The seat of a treatment stool needs a stiff core. Cushion and cover are fixed to its top and edge; the steel mechanism and a plastic shell are fixed below.

Datum: column axis, at the core's underside, y to the rear. The mechanism's plate is 124 mm wide at its ends, narrows to 70 mm between y = -29 and 87, and takes four M6 screws from below, at x = ±50, y = -68 and 132. The shell takes four 4.2 mm tapping screws at x = ±140, y = ±110. Its supports follow a surface that is flat to 80 mm either side of the middle and then rises on a 700 mm radius.

The finished seat is 498 mm wide and 430 mm deep, and the cushion must wrap the core's edge. The cover's hem is stapled underneath. Air must be able to leave the cushion when someone sits down. Worst load: 1,100 N, 150 mm to one side. 20,000 a year, indoors.

Staples, wood screws and a curve in one direction all point to plywood: veneers glued in a hot curved form, then routed and drilled. A moulded plastic core would need a large tool and ribs.

The board is 12 mm thick. With the load at 150 mm and the edge of the plate's narrow middle at 35 mm, 1,100 N × 115 mm bends a section about 395 mm long: roughly 13 MPa, which plywood carries with a good margin.

Its outline lies about 17 mm inside the finished seat, which makes it 462 × 399 mm and leaves room for foam round the edge. The middle is flat to 80 mm each side, so the steel plate lies flat, and the sides rise on the shell's 700 mm radius.

Four 8 mm holes take M6 tee nuts, driven in from above so that the screws pull them tighter. Four more 8 mm holes let the cushion breathe, and four 3 mm pilots take the shell's screws.

The part in OpenSCAD (millimetres):

```openscad
/* Seat board. */

$fn = 96;

PLATE_BOLT_X = 50;
PLATE_BOLT_Y = [-68, 132];
PLATE_BOLTS = [for (x = [-PLATE_BOLT_X, PLATE_BOLT_X], y = PLATE_BOLT_Y) [x, y]];
BOARD_T = 12;
BOARD_INSET = 17;
NUT_HOLE = 8;
WOOD_PILOT = 3;

OUTLINE = [[0, 216], [-90, 207], [-175, 172], [-232, 97], [-249, 0], [-238, -100], [-177, -173], [-86, -205], [0, -214]];
FLAT = 80;
RADIUS = 700;
WELLS = [for (x = [-140, 140], y = [-110, 110]) [x, y]];
VENTS = [for (x = [-50, 50], y = [-130, 30]) [x, y]];

// The face which runs z above the board's underside, as points from left to right.
function face(z, reach = 320, steps = 48) =
    let (
        r = RADIUS - z,
        angle = asin((reach - FLAT) / r),
        right = [for (i = [0 : steps])
            let (a = angle * i / steps)
            [FLAT + r * sin(a), z + r * (1 - cos(a))]]
    )
    concat([for (i = [steps : -1 : 0]) [-right[i][0], right[i][1]]], right);

function mean_radius() =
    [for (p = OUTLINE) norm(p)] * [for (p = OUTLINE) 1] / len(OUTLINE);

// Tangent at the first point of a curve, from the cubic through its first four.
// h holds the chord lengths, d the chord directions.
function start_tangent(h, d) =
    let (
        b0 = (d[1] - d[0]) / (h[0] + h[1]),
        b1 = (d[2] - d[1]) / (h[1] + h[2]),
        c = (b1 - b0) / (h[0] + h[1] + h[2])
    )
    d[0] - h[0] * b0 + h[0] * (h[0] + h[1]) * c;

// Tangents at the second to the last point of a cubic spline with given end tangents.
function tangents(h, d, last, p, q = 0, i = 1) =
    i == len(h) ? [last] :
    let (
        k = 2 * (h[i - 1] + h[i]) - h[i] * q,
        p1 = (3 * (h[i] * d[i - 1] + h[i - 1] * d[i]) - h[i] * p) / k,
        q1 = h[i - 1] / k,
        rest = tangents(h, d, last, p1, q1, i + 1)
    )
    concat([p1 - q1 * rest[0]], rest);

// Points round the pad's outline, drawn in by inset, with count steps to each span.
function plan(inset, count = 24) =
    let (
        points = concat(
            OUTLINE,
            [for (i = [len(OUTLINE) - 2 : -1 : 1]) [-OUTLINE[i][0], OUTLINE[i][1]]],
            [OUTLINE[0]]
        ),
        spans = len(points) - 1,
        h = [for (i = [0 : spans - 1]) norm(points[i + 1] - points[i])],
        d = [for (i = [0 : spans - 1]) (points[i + 1] - points[i]) / h[i]],
        start = start_tangent(h, d),
        m = concat([start], tangents(h, d, start, start)),
        scale = 1 - inset / mean_radius()
    )
    [for (i = [0 : spans - 1], j = [0 : count - 1])
        let (t = j / count, u = 1 - t)
        scale * (
            u * u * (1 + 2 * t) * points[i]
            + t * t * (3 - 2 * t) * points[i + 1]
            + h[i] * t * u * (u * m[i] - t * m[i + 1])
        )];

module prism(inset) {
    translate([0, 0, -10])
        linear_extrude(height = 80)
            polygon(plan(inset));
}

// The bent sheet between the board's underside and its top.
module sheet(reach = 320) {
    bottom = face(0, reach);
    top = face(BOARD_T, reach);
    rotate([90, 0, 0])
        linear_extrude(height = 2 * reach, center = true)
            polygon(concat(bottom, [for (i = [len(top) - 1 : -1 : 0]) top[i]]));
}

module holes(places, d) {
    for (p = places)
        translate([p[0], p[1], -10])
            cylinder(h = 80, d = d);
}

module board() {
    difference() {
        intersection() {
            prism(BOARD_INSET);
            sheet();
        }
        holes(concat(PLATE_BOLTS, VENTS), NUT_HOLE);
        holes(WELLS, WOOD_PILOT);
    }
}

board();
```
